On top of a clear, house-shaped spider enclosure sits a removable roof, and this part forms its two skirts and two slopes. Measure from the centre of the rim plane. Two 3 mm acrylic gables close its ends, with inner faces 47 mm to the front and back. Their outline is 100 mm wide, upright to 25 mm, then rises at 31 degrees to a ridge at 55 mm, before rounding by 9 mm at the eaves and 6 mm at the peak.

The skirts rest on side walls 3 mm thick, whose outer faces are 50 mm left and right. Magnets at the four corners hold the roof down with about 5 N. The spider must be visible from above, and the roof is damp inside. Tooling money is short: 300 a year.

Four flat strips would need bevelled edges and three long cemented seams across the view. A moulded shell needs a mould that 300 a year will not pay for. So the skin is one rectangle of 3 mm acrylic, laser cut, heated along three lines and bent over a simple form.

The inside radius of each bend is 6 mm, twice the thickness, which keeps the sheet from thinning and marking. Outside, that makes 9 mm, which matches the gables at the eaves. At the ridge the gables' tighter peak stands 0.5 mm above the skin.

The skin is 94 mm long and fits between the gables, whose inner faces are cemented to its square-cut ends. The 3 mm skirts stand directly on the side walls, rim on rim. There are no holes, so nothing distorts near the bends.

The model, in OpenSCAD:

```openscad
// Roof skin. One sheet with three hot bends, open below.

$fn = 96;

SHEET = 3;
WIDTH = 100;  // square footprint
INSIDE = WIDTH - 2 * SHEET;
EAVES_H = 25;
ROOF_PITCH = 31;
RIDGE_H = EAVES_H + WIDTH / 2 * tan(ROOF_PITCH);  // before rounding
BEND_R = 2 * SHEET;  // inside radius

// The roof's section, inset from the outside, running on below its rim.
module house(inset, bend_r) {
    half = WIDTH / 2 - inset;
    ridge_h = RIDGE_H - inset / cos(ROOF_PITCH);
    eaves_h = ridge_h - half * tan(ROOF_PITCH);
    foot = -2 * bend_r;  // keeps the rounded lower corners below the rim

    offset(r = bend_r) offset(delta = -bend_r)
        polygon([
            [-half, foot],
            [half, foot],
            [half, eaves_h],
            [0, ridge_h],
            [-half, eaves_h],
        ]);
}

module skin() {
    rotate([90, 0, 0])
        linear_extrude(height = INSIDE, center = true)
            intersection() {
                difference() {
                    house(0, BEND_R + SHEET);
                    house(SHEET, BEND_R);
                }
                // trim level at the rim
                translate([-WIDTH, 0]) square([2 * WIDTH, 2 * RIDGE_H]);
            }
}

skin();
```
